A robot's arm turns on this part. Datum: the outer face of the outer bearing; plus is outward.

- Two 6903 bearings (17 x 30 x 7 mm) in one housing, 44 mm over their outer faces.
- A gear with a 20 mm bore lies from +9 to +15 mm. Its tapped holes begin 19.5 mm from the axis.
- The arm's root face is at +19 mm. It has a round socket, 17.3 mm across and 3.5 mm deep, and four M4 threads on a 28 mm circle. Screws through the gear reach them.
- A cable passes along the axis; its plug needs 10.6 mm.
- For service, the arm must draw outward by hand with gear and all, once a 17 mm circlip and a 0.5 mm shim at the inner end are off.
- Inner end: no farther than -55 mm.
- Worst load: 100 N along the axis at the wrist, 457 mm below it.
- Ten a year.

The shaft must bear bending, let a plug through and slide out of its bearings many times. It is turned from 42CrMo4, hardened to 38 HRC so that sliding does not score it, and ground on its seats.

The bore is 12 mm. The bearing seats are 16.98 mm, a sliding fit. The load gives 46 Nm at the outer bearing, and the 17/12 mm ring section carries that at 126 MPa.

From the datum outward the shaft steps up to 19.96 mm, which bears on the bearing and centres the gear. A flange, 38 mm across and 4 mm thick, fills the gap between gear and arm. It stays just inside the gear's tapped holes, and four 4.5 mm holes let the M4 screws clamp gear, flange and arm together. Drive torque therefore does not pass through the bearing seats. A 17 mm spigot, 3 mm long, centres the arm. At the inner end a groove, 16.2 mm across and 1.1 mm wide, takes the circlip.

The model, in CadQuery:

```python
"""Shoulder shaft. From the gear's inner face. It slides in its bearings by hand: with its clip off, the arm draws out with shaft and gear. The elbow's lead runs through it, plug first."""

import cadquery as cq

LEAD_WAY = 12
BEAM_X = 100
GEAR_X = 111
GEAR_T = 6
GEAR_BORE = 20
GEAR_SCREWS = 28
HOUSING_L = 44
PILOT_L = 2
SHAFT_D, SHAFT_BORE, SHAFT_FLANGE, SHAFT_FLANGE_T, SPIGOT = 17, LEAD_WAY, 38, 4, (17, 3)
SHAFT_SHOULDER_X = BEAM_X + PILOT_L
SHIM, CLIP_GROOVE, CLIP_PLAY = (17.1, 21, 0.5), 16.2, 0.1
CLEAR = {3: 3.4, 4: 4.5, 5: 5.5, 6: 6.6, 8: 9}  # ISO 273, medium
PRESS = 0.02


def turned(profile):
    """Revolves (diameter, z) corners about z."""
    return cq.Workplane("XZ").polyline([(d / 2, z) for d, z in profile]).close().revolve(360, (0, 0, 0), (0, 1, 0))


def stepped(steps, lead=0.5, inside=False):
    """The corners of steps (diameter, z from, z to), each free edge with a lead-in chamfer."""
    corners, way = [], 1 if inside else -1
    for k, (d, start, end) in enumerate(steps):
        free = [not 0 <= j < len(steps) or way * (steps[j][0] - d) > 2.5 * lead for j in (k - 1, k + 1)]
        corners += [(d + 2 * way * lead, start), (d, start + lead)] if free[0] else [(d, start)]
        corners += [(d, end - lead), (d + 2 * way * lead, end)] if free[1] else [(d, end)]
    return corners


def bush(outside, inside, lead=0.5):
    """A turned profile from its outer and inner steps."""
    return stepped(outside, lead) + stepped(inside, lead, True)[::-1]


CIRCLIP = (20.8, 1, 4.1)  # DIN 471 17 x 1: outside, thickness, height of its lugs
SHAFT_CLIP_X = SHAFT_SHOULDER_X - HOUSING_L - SHIM[2]
SHAFT_GROOVE = (SHAFT_CLIP_X - CIRCLIP[1] - CLIP_PLAY - GEAR_X, SHAFT_CLIP_X - GEAR_X)
SHAFT_ENDS = (SHAFT_GROOVE[0] - 2.4, GEAR_T + SHAFT_FLANGE_T + SPIGOT[1])
SHAFT_STEPS = [(SHAFT_D - PRESS, SHAFT_ENDS[0], SHAFT_SHOULDER_X - GEAR_X), (GEAR_BORE - 0.04, SHAFT_SHOULDER_X - GEAR_X, GEAR_T), (SHAFT_FLANGE, GEAR_T, GEAR_T + SHAFT_FLANGE_T),
               (SPIGOT[0], GEAR_T + SHAFT_FLANGE_T, SHAFT_ENDS[1])]

part = turned(bush(SHAFT_STEPS, [(SHAFT_BORE, *SHAFT_ENDS)]))
a, b = SHAFT_GROOVE  # DIN 471
part = part.cut(turned([(CLIP_GROOVE, a), (SHAFT_D + 1, a), (SHAFT_D + 1, b), (CLIP_GROOVE, b)]))
screws = (
    cq.Workplane("XY")
    .workplane(offset=GEAR_T)
    .polarArray(GEAR_SCREWS / 2, 45, 360, 4)
    .circle(CLEAR[4] / 2)
    .extrude(SHAFT_FLANGE_T)
)

result = part.cut(screws)
```
